- One of two beams that join the end bodies of a spraying drone and carry its tank and battery. 250 a year.
- Datum: the beam's centre, x toward the tail, z up.
- Decks lie on its upper and lower faces, 44 mm apart, from |x| = 213 outward. Each has M4 screws at |x| = 221, 247, 263, 277 and 291, and 4 mm dowels at 231 and 284.
- Leg mounts, sleeved round a 22 mm width: x = ±192 ± 7, z = 0, outer face.
- Tank and battery guides, outer face: x = 82 ± 22 and −137 ± 22, z = 4. Their latches, underneath: the same centres ± 10.5.
- Arm clip, outer face: x = ±20, z = 0.
- Canopy, outer face: x = ±238, z = 11 and −14.
- Data and camera cables run inside; their 16 × 36 mm bushes sit 1 mm toward the drone's middle.
- Bending at full thrust: 269 N·m at most. Outdoors, wet.

The neighbours settle the outside at 22 × 44 mm, and the cables want a hollow. A constant section with many screws along it suits an extrusion in 6061, sawn to 600 mm and drilled in a jig.

Plain 2 mm walls would give an M4 screw under three threads. I thicken the section to 4 mm only where screws go in: an 8 mm wide land inside the top and bottom, and one on the outer wall from z = −6 to 15. The bush still fits between them. Only the lower canopy screw at each end is left with the 2 mm wall.

Through a latch hole the section modulus is about 2,900 mm³, so 269 N·m gives 93 MPa, well under 6061-T6's yield near 240 MPa.

Screws in clearance holes can slip under the decks' push and pull. The dowel holes are therefore reamed to 3.98 mm for a press fit.

CAD program (build123d, mm):

```python
"""Left rail."""

from build123d import *

BOTH = (1, -1)
CUT = Mode.SUBTRACT
RAIL_W = 22
RAIL_H = 44
RAIL_L = 600
RAIL_WALL, RAIL_LAND, LAND_W, SIDE_LAND = 2, 4, 8, (-6, 15)  # the wall is thickened into lands where screws go in
BEARER_X = 247
RAIL_SCREWS = (221, BEARER_X, 263, 277, 291)
RAIL_DOWELS, DOWEL_HOLE = (231, 284), 3.98  # reamed through deck and rail together; each pair bears 4 kN of shear at full thrust
DECK_IN = RAIL_H / 2
SIDE_SCREWS = [(238, 11), (238, -14)]
LEG_X = 192
MOUNT_SCREWS = (7, -7)
TANK_X = 82
BATTERY_X = -137
GUIDE_SCREWS = [(x * 22, 4) for x in BOTH]
LATCH_SCREWS = (10.5, -10.5)
RAIL_CLIP_X = 0
CLIP_SCREWS = (20, -20)


def outline(points, plane=Plane.XY, r=0):
    """A closed outline of straight lines, its corners rounded by r."""
    with BuildSketch(plane) as s:
        with BuildLine():
            Polyline(*points, close=True)
        make_face()
        if r:
            fillet(s.vertices(), r)
    return s.sketch


def rod(at, along, d, length):
    return Solid.make_cylinder(d / 2, length, Plane(at, z_dir=along))


def hole(at, along, d, depth, **how):
    """A drilled hole. tap=True threads it right through, tap=8 that deep in a blind hole; ream=True finishes it."""
    return dict(at=tuple(at), along=tuple(along), d=d, depth=depth, **how)


PITCH = {3: 0.5, 4: 0.7, 5: 0.8, 6: 1, 8: 1, 10: 1}


def drilled(holes):
    """The room that these holes take."""
    rooms = []
    for h in holes:
        if h.get("tap", True) is True:
            rooms.append(rod(h["at"], h["along"], h["d"], h["depth"]))
        else:
            rooms += [rod(h["at"], h["along"], h["d"], h["tap"]), rod(h["at"], h["along"], h["d"] - PITCH[h["d"]], h["depth"])]
    return rooms


def about(at, points):
    return [(at[0] + x, at[1] + y) for x, y in points]


def rail_section(side=1):
    y, z, step, land, (low, high) = RAIL_W / 2 - RAIL_WALL, DECK_IN - RAIL_WALL, RAIL_LAND - RAIL_WALL, LAND_W / 2, SIDE_LAND
    roof = [(y, z), (land + 1, z), (land, z - step), (-land, z - step), (-land - 1, z), (-y, z)]
    void = [(y, low - 1), (y - step, low), (y - step, high), (y, high + 1), *roof, *[(-a, -b) for a, b in roof]]
    with BuildSketch() as s:
        RectangleRounded(RAIL_W, RAIL_H, 1)
        add(outline([(side * a, b) for a, b in void][::side], r=0.8), mode=CUT)
    return s.sketch


def rail_holes(side):
    """side: 1 for the right rail, whose outer wall is at +y."""
    decks = [(e * x, s) for e in BOTH for x in RAIL_SCREWS for s in BOTH]
    latches = [(bay + x, -1) for bay in (BATTERY_X, TANK_X) for x in LATCH_SCREWS]
    outer = [(e * x, z) for e in BOTH for x, z in SIDE_SCREWS] + [(e * LEG_X + x, 0) for e in BOTH for x in MOUNT_SCREWS]
    outer += about((BATTERY_X, 0), GUIDE_SCREWS) + about((TANK_X, 0), GUIDE_SCREWS) + [(RAIL_CLIP_X + x, 0) for x in CLIP_SCREWS]
    dowels = [hole((e * x, 0, s * DECK_IN), (0, 0, -s), DOWEL_HOLE, 7, ream=True) for e in BOTH for x in RAIL_DOWELS for s in BOTH]
    return dowels + [hole((x, 0, s * DECK_IN), (0, 0, -s), 4, 6, tap=True) for x, s in decks + latches] + [hole((x, side * RAIL_W / 2, z), (0, -side, 0), 4, 6, tap=True) for x, z in outer]


length = RAIL_L
holes = rail_holes(-1)
side = -1

with BuildPart() as p:
    extrude(Plane.YZ * rail_section(side), length / 2, both=True)
    add(drilled(holes), mode=CUT)

result = p.part
```
